Both sliding doors of our robot turn on one vertical shaft, and that's the part I need. It stands between two aluminium plates whose inner faces are 65 mm apart; each has a 6.6 mm hole for an M6 screw. Heights from the lower plate: a pair of 6001 bearings (12 x 28 x 8) from 5 to 21, a loose spacer to 43, a second pair to 59, and another loose spacer to 65. The spacers are 16 mm across. The bearings' inner rings measure 17.1 mm outside; they must stand still, and nothing may touch the outer rings.

A hard pull on a locked door loads the shaft sideways with 900 N, acting 24 mm up. The doors go on from above during assembly. We build 200 robots a year.

The shaft has to locate four bearings, clamp their inner rings and tie into both plates. I turn it from 303 stainless bar, which cuts well and needs no plating that would spoil the fit.

A collar of 16 x 5 mm at the foot lifts the first bearing to its height. It is smaller than the 17.1 mm inner ring, so it can't touch the outer one. The rest is 11.99 mm, so bearings and spacers slide on from above by hand.

The shaft is 64.2 mm long, 0.8 short of the plates' distance. The upper screw therefore pulls the plate down on the stack and clamps rings and spacers, not the shaft's end. A 6001's ring may be up to 0.12 mm narrow, and four such rings shorten the stack by 0.48 to 64.52 mm. A shaft only 0.3 short would then stand 0.18 mm proud, take the clamp itself and leave the rings free to turn. The length of 64.2 mm leaves 0.32 mm even with the narrowest rings.

Both ends have M6 threads 15 mm deep. The worst bending is near the second bearing, 17 mm up: 332 N x 48 mm = 16 N m. With the 5 mm pilot hole there, that is about 97 MPa, well below the yield of 303.

The model, in build123d:

```python
"""Pivot."""

from math import radians, tan
from build123d import *

PLATE_T = 5
PLATE_Z = 26
DECK_Z = 248
ROOF_Z = 960
PIVOT_D = 11.99
PIVOT_COLLAR = 5
SPACER_D = 16
HEAD_Z = 1030
PITCH = {3: 0.5, 4: 0.7, 5: 0.8, 6: 1}
TAPPED = {3: 8, 4: 11, 5: 14, 6: 15}
PILOT = 3
EDGE = 0.5
ON, UNDER = (Align.CENTER, Align.CENTER, Align.MIN), (Align.CENTER, Align.CENTER, Align.MAX)
FLIP = Rot(180, 0, 0)
PLATE_TOP, DECK_TOP, ROOF_TOP = (z + PLATE_T for z in (PLATE_Z, DECK_Z, ROOF_Z))
PIVOT_L = HEAD_Z - ROOF_TOP - 0.8  # short, so that its screw clamps the rings and spacers; four narrow rings take up 0.48 of it


def blind_threads(places, m):
    core, deep = (m - PITCH[m]) / 2, TAPPED[m] + PILOT
    with Locations(*places):
        Cylinder(m / 2, TAPPED[m], align=UNDER, mode=Mode.SUBTRACT)
        Cylinder(core, deep, align=UNDER, mode=Mode.SUBTRACT)
        with Locations((0, 0, -deep)):
            Cone(0, core, core * tan(radians(20)), align=UNDER, mode=Mode.SUBTRACT)


def disc(d, z0, z1, mode=Mode.ADD):
    with Locations((0, 0, z0)):
        Cylinder(d / 2, z1 - z0, align=ON, mode=mode)


def rims(part, *rings):
    """The round edges of these diameters and heights."""
    return [e for e in part.edges().filter_by(GeomType.CIRCLE) if any(abs(2 * e.radius - d) < 1e-3 and abs(e.arc_center.Z - z) < 1e-3 for d, z in rings)]


with BuildPart() as pivot:
    disc(SPACER_D, 0, PIVOT_COLLAR)
    disc(PIVOT_D, PIVOT_COLLAR, PIVOT_L)  # g6: the inner rings must stand still, clamped endwise
    chamfer(rims(pivot, (PIVOT_D, PIVOT_L), (SPACER_D, 0)), EDGE)
    blind_threads([Pos(0, 0, PIVOT_L), FLIP], 6)

result = pivot.part
```
